- Holds a swivelling caster in the floor of a cleaning robot, and must come out for cleaning.
- Datum: swivel axis, z = 0 at the robot's underside, up positive.
- The chassis has a recess 3 deep, 33.8 across, with an ear 11.6 wide to one side. Above it a round pocket narrows to 33.3 at its roof, z 14. A hole at least 12.6 across continues upward.
- A pilot hole for a 2.9 screw lies 19.8 from the axis, in the ear.
- The polyamide swivel is 28.8 across up to z 11. Its thrust face, 9 across, is at z 11.6. Its 7 mm stem ends at z 22 under a 9 mm washer.
- On the front caster, the bumper's foot has a slot round the housing's neck, from z 18 to 21.3 and 12.3 wide at its narrow end. It bears on the neck when the bumper is pushed sideways or pulled.
- Load: 34 N upward, 5 mm off the axis; endless slow turning.
- Floor dust, hair, a little grease. 15,000 a year.

This part is a bearing as much as a bracket, so I mould it in acetal, which slides well on polyamide.

A flange 3 thick fills the recess. The cup above it has a wall of 1.8 and a roof of 2.4, whose underside takes the thrust. A neck 11.6 across carries the stem over 10.1 of height. The load's offset makes 34 x 5 = 170 N mm. The stem's play lets the swivel lean until its rim, which has 0.38 of room at z 1, touches the cup's mouth. The mouth and the top of the neck are 20.7 apart, so each sees at most 8 N sideways. The stem's bore is 7.35 at the top and 7.53 at the bottom: play for grease, plus draft. The neck ends 0.3 below the washer, so the stem screw can be tight while the caster turns. On the front caster the neck also guides the bumper's foot. A push of 100 N at z 21.3 would bend its root, at z 14, with 100 x 7.3 = 730 N mm. The section modulus there is 138 mm3, so the stress is about 5 MPa, and acetal yields at about 60.

One screw through the ear holds the unit, and the cup in its pocket takes the side loads. The screw's head sits in a recess 1.6 deep, which leaves 1.4 of plastic under it. The mould opens along the axis, with no slides.

The model, in FreeCAD:

```python
"""Caster housing. Here z = 0 is the floor under the robot; the brief's datum, the robot's underside, is at z = 10."""

import math
import FreeCAD as App
import Part
from FreeCAD import Vector

WALL = 3
DRAFT = 1
CLEAR_D = 3.3
HEAD_ROOM_D = 6.4
SINK = 1.6  # screw heads on the underside
FLOOR_Z = 10
FLOOR_TOP = FLOOR_Z + WALL
CASTER_R, CASTER_EAR, CASTER_EAR_R, CASTER_ROOF = 16.6, 19.8, 5.5, 24
SWIVEL_R = 14.4
SWIVEL_TOP = 21.6
STEM_D = 7
STEM_TOP = 32


def tan(degrees):
    return math.tan(math.radians(degrees))


def post(at, d, root, tip, draft=DRAFT):
    """A round boss or core pin, d across at its tip."""
    h = tip - root
    return Part.makeCone(d / 2 + h * tan(draft), d / 2, h, Vector(*at, root))


def bore(at, d, a, b):
    return Part.makeCylinder(d / 2, b - a, Vector(*at, a))


def caster_ear():
    x, r = CASTER_R / 2, CASTER_EAR_R
    a, b = Vector(x, -r, FLOOR_Z), Vector(CASTER_EAR, -r, FLOOR_Z)
    c, d = Vector(CASTER_EAR, r, FLOOR_Z), Vector(x, r, FLOOR_Z)
    outline = Part.Wire([
        Part.LineSegment(a, b).toShape(),
        Part.Arc(b, Vector(CASTER_EAR + r, 0, FLOOR_Z), c).toShape(),
        Part.LineSegment(c, d).toShape(),
        Part.LineSegment(d, a).toShape(),
    ])
    return Part.Face(outline).extrude(Vector(0, 0, WALL))


p = bore((0, 0), 2 * CASTER_R, FLOOR_Z, FLOOR_TOP).fuse(caster_ear()).removeSplitter()
p = p.fuse(post((0, 0), 2 * CASTER_R - 0.4, FLOOR_TOP, CASTER_ROOF))
p = p.fuse(post((0, 0), 11.6, CASTER_ROOF, STEM_TOP - 0.3)).removeSplitter()

p = p.cut(post((0, 0), 2 * SWIVEL_R + 0.4, FLOOR_Z, SWIVEL_TOP))
p = p.cut(post((0, 0), STEM_D + 0.35, SWIVEL_TOP, STEM_TOP, 0.5))
p = p.cut(bore((CASTER_EAR, 0), CLEAR_D, 0, FLOOR_TOP))
p = p.cut(bore((CASTER_EAR, 0), HEAD_ROOM_D, 0, FLOOR_Z + SINK))

result = p.removeSplitter()
Part.show(result)
```
